The emergency stop of an exercise bike is a hand lever that pushes a nut down along the brake rod. 3,000 a year.

Datum: the rod's axis at the top of the nut; the hand is at the rear.
- Rod: 8 mm, passing through the lever. Nut: 16 mm square, pushed down 10 mm, or 14 with a worn pad.
- Pivot: 23 mm ahead and 12 below; an M6 bolt in a tube 14 mm across and 30.4 long.
- Rest stop: a flat 10 mm wide, level with the nut's top, ahead of the rod.
- A hand push of 200 N must put at least 600 N on the nut.
- Late in the stroke the handle should be about square to the rod.
- A rubber grip, with a pocket 21.5 x 2.5 and 70 deep, must stretch on by 0.5 mm. It must not work its way off.
- Reach behind the rod: 150 mm at most.
- Sweat.

The push acts at the middle of the grip, 117 mm from the pivot, and the nut's rear edge is at 31. So 200 N gives 200 × 117 / 31 = 750 N on the nut.

The grip asks for a blade 22 x 3, and where the handle leaves the cheeks that blade carries 200 × 68 / 33 = 410 MPa. Mild steel would bend, so the lever is C45, cut by laser, bent, and hardened and tempered to 38 HRC. It is zinc plated and baked.

Two cheeks, bent down 31 mm apart, straddle the pivot tube with 0.3 mm each side; their holes are drilled in line after bending. The handle rises 36 degrees, then eases to 16, which an 18 degree swing brings level.

The rod's slot is 9 x 15 and longer towards the pivot, because the rod shifts that way in the tilting lever. The stretched grip sinks into two notches near the tip, which hold it.

CAD program (CadQuery, mm):

```python
"""Brake lever."""

from math import cos, radians, sin
import cadquery as cq

BEND_K = 0.43  # neutral layer in bent sheet
ROD_END_D = 8
LEVER_Z, LEVER_T, LEVER_W, LEVER_BEND = 437, 3, 22, 4.5
LEVER_PIVOT = (23, 425)
LEVER_CHEEKS = (-25, 36)
PIVOT_HOLE = 6.2
LEVER_KINKS = [(26, 36), (56, -20)]
LEVER_END = 136
LEVER_OUTER = LEVER_BEND + LEVER_T


def allowance(angle, radius, t):
    return radians(abs(angle)) * (radius + t * BEND_K)


def around(centre, radius, angle):
    """Point in XZ at a radius from a bend's centre, the angle taken from the vertical."""
    a = radians(angle)
    return (centre[0] + radius * sin(a), centre[1] + radius * cos(a))


# cheeks: a channel, open at the bottom
length = LEVER_CHEEKS[1] - LEVER_CHEEKS[0]
middle = sum(LEVER_CHEEKS) / 2
pivot_z = LEVER_PIVOT[1] - LEVER_Z
ear_z = pivot_z - 9

inside = (
    cq.Workplane("XY", origin=(middle, 0, ear_z))
    .box(length, LEVER_W + 2 * LEVER_BEND, -ear_z, centered=(True, True, False))
    .edges("|X and >Z")
    .fillet(LEVER_BEND)
)
cheeks = (
    cq.Workplane("XY", origin=(middle, 0, ear_z))
    .box(length, LEVER_W + 2 * LEVER_OUTER, LEVER_T - ear_z, centered=(True, True, False))
    .edges("|X and >Z")
    .fillet(LEVER_OUTER)
    .cut(inside)
    .edges("|Y and <Z")
    .fillet(6)
)

# neck: the two kinks and the straight between them
(at_1, rise), (at_2, drop) = LEVER_KINKS
slope = rise + drop
straight = at_2 - at_1 - allowance(rise, LEVER_BEND, LEVER_T)
kink_1 = (-at_1, LEVER_OUTER)
x, z = around(kink_1, -(LEVER_OUTER + LEVER_BEND), rise)
kink_2 = (x - straight * cos(radians(rise)), z + straight * sin(radians(rise)))

neck = (
    cq.Workplane("XZ")
    .moveTo(LEVER_CHEEKS[0], 0)
    .lineTo(-at_1, 0)
    .threePointArc(around(kink_1, -LEVER_OUTER, rise / 2), around(kink_1, -LEVER_OUTER, rise))
    .lineTo(*around(kink_2, LEVER_BEND, rise))
    .threePointArc(around(kink_2, LEVER_BEND, (rise + slope) / 2), around(kink_2, LEVER_BEND, slope))
    .lineTo(*around(kink_2, LEVER_OUTER, slope))
    .threePointArc(around(kink_2, LEVER_OUTER, (rise + slope) / 2), around(kink_2, LEVER_OUTER, rise))
    .lineTo(*around(kink_1, -LEVER_BEND, rise))
    .threePointArc(around(kink_1, -LEVER_BEND, rise / 2), around(kink_1, -LEVER_BEND, 0))
    .lineTo(LEVER_CHEEKS[0], LEVER_T)
    .close()
    .extrude(LEVER_W / 2, both=True)
)

# grip: made flat, then tilted onto the end of the neck
grip_length = LEVER_END - at_2 - allowance(drop, LEVER_BEND, LEVER_T)
notches = (
    cq.Workplane("XY")
    .pushPoints([(14 - grip_length, y) for y in (-LEVER_W / 2, LEVER_W / 2)])
    .circle(5 / 2)
    .extrude(LEVER_T)
)  # the stretched grip sinks into these notches
grip_x, grip_z = around(kink_2, LEVER_BEND, slope)
grip = (
    cq.Workplane("XY", origin=(-grip_length, 0, 0))
    .box(grip_length, LEVER_W, LEVER_T, centered=(False, True, False))
    .edges("|Z and <X")
    .fillet(3)
    .cut(notches)
    .rotate((0, 0, 0), (0, 1, 0), slope)
    .translate((grip_x, 0, grip_z))
)

rod_slot = cq.Workplane("XY").center(2, 0).slot2D(6 + ROD_END_D + 1, ROD_END_D + 1).extrude(LEVER_T)
pivot = cq.Workplane("XZ").center(LEVER_PIVOT[0], pivot_z).circle(PIVOT_HOLE / 2).extrude(LEVER_W, both=True)

lever = cheeks.union(neck).union(grip).cut(rod_slot).cut(pivot)

result = lever
```
